- Cools a closed 4 kW motor: draws air in through a grille behind it and throws it outward, where a cowl turns it forward along the frame.
- Datum: the shoulder on the shaft's tail, plus away from the motor.
- Tail 19.98 across; circlip at 30.2. Key 6 x 6 x 25, centred at 15, stands 2.5 proud.
- Motor end shield at -3; grille's inner face at 44.5; the cowl leaves a free radius of 95.
- 2,900 rpm. At first wiring it may run backwards, and must still cool.
- Must not rattle or creep off when warm.
- 4,000 a year.

Because it may turn either way, the nine blades are straight and radial. They stand on a back plate 160 across and 3 thick, open toward the grille, so the whole fan leaves a plain two-part mould. Glass-filled polypropylene is light and stiff enough for a tip speed of 24 m/s.

The hub is 30 long and fills the space up to the circlip with 0.2 to spare. Its bore is 19.85 over the middle 18, without draft, and presses on the shaft with 0.13; toward both ends it opens, where the mould's two pins draw out. The key takes the torque, in a slot with its own wall of plastic round it, placed between two blades.

Blades thin from 2.4 at the plate to 1.6 at the free edge for draft, and their tips slope inward from radius 79 to 73.

The model, in FreeCAD:

```python
"""Fan. Z runs along the shaft, away from the motor; the shoulder on the shaft's tail, the brief's datum, lies at z = FAN_Z."""

import math

import FreeCAD as App
import Part
from FreeCAD import Vector

HUB_BORE = 20
KEY_W = 6
KEY_HUB = 2.8
FAN_Z = 379
FAN_HUB = 30
FAN_R = 80
FAN_T = 3
BLADES = 9
FAN_BORE, FAN_SEAT = 19.85, 18  # pressed on over its key; the seat has no draft
KEY_Z = FAN_Z + FAN_HUB / 2


def outline(start, end, width, z):
    """A closed rectangle along x, centred on y = 0, at height z."""
    v = width / 2
    return Part.makePolygon([
        Vector(start, -v, z),
        Vector(end, -v, z),
        Vector(end, v, z),
        Vector(start, v, z),
        Vector(start, -v, z),
    ])


def keyway():
    depth = HUB_BORE / 2 + KEY_HUB
    draft = FAN_HUB / 2 * math.tan(math.radians(0.5))
    # narrowest halfway up, widening towards both ends
    return Part.makeLoft([
        outline(-draft, depth + draft, KEY_W + 2 * draft, FAN_Z),
        outline(0, depth, KEY_W, KEY_Z),
        outline(-draft, depth + draft, KEY_W + 2 * draft, FAN_Z + FAN_HUB),
    ], True, True)


blade = Part.makeLoft([
    outline(12, FAN_R - 1, 2.4, FAN_Z + 1),
    outline(12, FAN_R - 7, 1.6, FAN_Z + FAN_HUB),
], True, True)

disc = Part.makeCylinder(FAN_R, FAN_T, Vector(0, 0, FAN_Z))
hub = Part.makeCone(14, 13.5, FAN_HUB - FAN_T, Vector(0, 0, FAN_Z + FAN_T))
fan = disc.fuse(hub).removeSplitter()
root = [e for e in fan.Edges if isinstance(e.Curve, Part.Circle) and abs(e.Curve.Radius - 14) < 1e-4]
fan = fan.makeFillet(1.5, root)

blades = [
    blade.rotated(Vector(0, 0, 0), Vector(0, 0, 1), (180 + 360 * i) / BLADES)
    for i in range(BLADES)
]
# wall round the keyway
wall = Part.makeCone(7, 6.5, FAN_HUB - 1, Vector(10, 0, FAN_Z + 1))
fan = fan.multiFuse(blades + [wall]).removeSplitter()

fan = fan.cut(keyway())
mouth, seat = FAN_BORE / 2 + 0.3, FAN_BORE / 2
lead = (FAN_HUB - FAN_SEAT) / 2
bore = Part.makeCylinder(seat, FAN_SEAT, Vector(0, 0, KEY_Z - FAN_SEAT / 2)).multiFuse([
    Part.makeCone(mouth, seat, lead, Vector(0, 0, FAN_Z)),
    Part.makeCone(seat, mouth, lead, Vector(0, 0, KEY_Z + FAN_SEAT / 2)),
])
fan = fan.cut(bore).removeSplitter()

result = fan
Part.show(result)
```
